- Drives a toothed rack on a slow linear axis; the same part serves a horizontal and a vertical axis.
- The rack has module 1.5, 20° pressure angle and a 15 mm face. Its screws are sunk through some of the teeth, in 7.5 mm bores in the middle of the face. Its pitch line lies 15 mm from the shaft's axis.
- The gearbox shaft is 12 mm in diameter with a seat 17.5 mm long from its shoulder. It has a 4 x 4 x 12 mm key standing 1.5 mm proud, and an M5 thread in its end.
- Worst force at the pitch line: 900 N, on the vertical axis. Speed up to 32 rpm, both ways.
- Gouging dust, light oil, no bath.
- 200 a year.

A 15 mm pitch radius at module 1.5 gives 20 teeth, enough to avoid undercut at 20°. The width is 18 mm: it covers the 15 mm rack with 1.5 mm to spare on each side, and stands 0.5 mm past the shaft's seat, so an end washer clamps the pinion and not the shaft.

At 900 N the tooth root sees about 900 / (15 × 1.5 × 0.32) = 125 MPa, and up to 900 / (7.5 × 1.5 × 0.32) = 250 MPa where a screw's bore leaves half of the rack's tooth. The key's flank takes 13.5 N m / 6 mm = 2250 N on 1.5 × 12 mm, again 125 MPa. Hardened C45 carries both and resists the grit.

The blank is turned, hobbed and broached, then hardened, and the bore is ground afterwards to remove distortion. Between the keyway's corners and the tooth roots about 5 mm of steel remain. The teeth are thinned for 0.1 mm of backlash.

CAD program (build123d, mm):

```python
"""Pinion."""

from math import acos, cos, pi, radians, sin, tan
from typing import NamedTuple
from build123d import *

Z = Vector(0, 0, 1)
CUT = Mode.SUBTRACT


def both(size):
    return -size, size


MODULE, TEETH, PINION_W, BACKLASH = 1.5, 20, 18, 0.1


class Shaft(NamedTuple):
    d: float
    shoulder: float
    key: float
    key_l: float
    sunk: float
    keyway_to: float


SHAFT = Shaft(12, 15, 4, 12, 2.5, 7.8)


def on(at, way, x=None):
    return Location(Plane(Vector(at), x_dir=x, z_dir=way))


def block(xs, ys, zs, mode=Mode.ADD):
    with Locations(tuple(sum(span) / 2 for span in (xs, ys, zs))):
        Box(*(abs(b - a) for a, b in (xs, ys, zs)), mode=mode)


def rounds(points, way, d, length, mode=Mode.ADD):
    with Locations(*[on(p, way) for p in points]):
        Cylinder(d / 2, length, align=(Align.CENTER, Align.CENTER, Align.MIN), mode=mode)


def holes(points, way, d, depth):
    rounds(points, way, d, depth, CUT)


def keyed_bore(shaft, span):
    holes([(0, 0, span[0])], Z, shaft.d, span[1] - span[0])
    block((0, shaft.keyway_to), both(shaft.key / 2), span, CUT)


def gear_face(module, teeth):
    pitch = module * teeth / 2
    base, root, tip = pitch * cos(radians(20)), pitch - 1.25 * module, pitch + module
    involute = lambda r: tan(acos(base / r)) - acos(base / r)
    half = lambda r: (pi * module / 2 - BACKLASH) / 2 / pitch + involute(pitch) - involute(max(r, base))
    at = lambda r, k, side: (r * cos(2 * pi * k / teeth + side * half(r)), r * sin(2 * pi * k / teeth + side * half(r)))
    start = max(base, root)
    flank = [start + (tip - start) * (i / 5) ** 2 for i in range(6)]
    with BuildSketch() as face:
        with BuildLine():
            for k in range(teeth):
                for side in (-1, 1):
                    if root < base:
                        Line(at(root, k, side), at(base, k, side))
                    Spline(*[at(r, k, side) for r in flank])
                RadiusArc(at(tip, k, -1), at(tip, k, 1), -tip)
                RadiusArc(at(root, k, 1), at(root, k + 1, -1), -root)
        make_face()
    return face.sketch


with BuildPart() as pinion:
    extrude(gear_face(MODULE, TEETH), PINION_W, dir=Z)
    keyed_bore(SHAFT, (0, PINION_W))

result = pinion.part
```
